Floats hold a pool cleaner's top up; this weight keeps its bottom down.

- Mass about 320 g. No lead, because it lies in swimming water.
- It sits in a pocket under a flat deck. Datum: midway between two tubes, at the deck's underside; s runs to the rear.
- In front the pocket is bounded by a round socket, 51 mm diameter, centred at s 28. Its side walls stand about 69 mm apart at s 30 and 56 mm apart at s 77; its rounded rear wall reaches s 89.
- A screw boss, 9 mm diameter and 13.5 mm long, hangs from the deck at s 70.
- A cover clamps the weight from below. It may lie no deeper than 20.6 mm under the deck, and its screw well, 13 mm across, rises under the boss's end to 13.6 mm.
- 50,000 a year, put in by hand.

With lead ruled out, the pocket has to be filled with something dense that doesn't rust. Sintered stainless steel does it: about 47 cm³ at 6.9 g/cm³ is 320 g. It must be grade 316L with its pores sealed with resin: at this density they are still open, and pool water standing in them can rust even stainless steel. Pressing powder also gives the curved outline without machining, as long as every wall runs straight in the pressing direction.

So the weight is a crescent of constant outline, 20.6 mm high. Its two horns reach forward round the socket to s 30. It stands 0.5 mm off the socket and a few tenths off the pocket's walls, enough to drop in by hand. The horns' corners are rounded to 2.5 mm, which spares the punches.

A 9.6 mm hole passes the boss. From below it widens to 13.6 mm over 7.6 mm, to make room for the cover's screw well. That leaves two levels on the underside, which two lower punches can press.

CAD program (OpenSCAD, mm):

```openscad
// Ballast. Such weights are usually of lead; this one is sintered stainless steel.

$fn = 128;
eps = 0.01;

TUBE_S = 28;
SOCKET_R = 25.5;
BAND_WAIST = [42, -2];  // half width and s of its widest place
BAND_END = [31, 79, 92];  // half width and s of the rear corners, s of the rear end
HOLDER_WALL = 3;
BALLAST_S = 70;
BALLAST = [30, 20.6];  // s of its horns' ends, and height: trims the flooded cleaner in weight and balance
BALLAST_PLAY = 0.4;
BALLAST_BOSS = [9, 13.5];
COVER_WALL = 2.4;
COVER_WELL_R = 4.4;

// Rounds the outer corners.
module rounded(r) {
    offset(r = r) offset(delta = -r) children();
}

// The band from its waist to its rear end, which is an arc.
module band_plan(less) {
    waist = BAND_WAIST[0] - less;
    half = BAND_END[0] - less;
    corner = BAND_END[1] - less / 2;
    end = BAND_END[2] - less;
    rise = end - corner;
    radius = (half * half + rise * rise) / (2 * rise);
    centre = end - radius;
    start = atan2(corner - centre, half);
    steps = 48;

    rounded(8 - less)
        polygon(concat(
            [[waist, BAND_WAIST[1]]],
            [for (i = [0 : steps])
                let (a = start + (180 - 2 * start) * i / steps)
                [radius * cos(a), centre + radius * sin(a)]],
            [[-waist, BAND_WAIST[1]]]
        ));
}

// The crescent between the socket and the rear end of the band, which is the wall round the pocket.
module ballast_plan(play) {
    rounded(2.5)
        difference() {
            intersection() {
                band_plan(HOLDER_WALL + play);
                translate([-50, BALLAST[0]]) square(100);
            }
            translate([0, TUBE_S]) circle(SOCKET_R + 0.5);
        }
}

module ballast() {
    height = BALLAST[1];
    boss_d = BALLAST_BOSS[0];
    boss_length = BALLAST_BOSS[1];

    difference() {
        translate([0, 0, -height])
            linear_extrude(height) ballast_plan(BALLAST_PLAY + 0.1);
        translate([0, BALLAST_S, -height - eps]) {
            cylinder(r = boss_d / 2 + 0.3, h = height + 2 * eps);
            cylinder(r = COVER_WELL_R + COVER_WALL, h = height - boss_length + 0.5 + eps);
        }
    }
}

ballast();
```
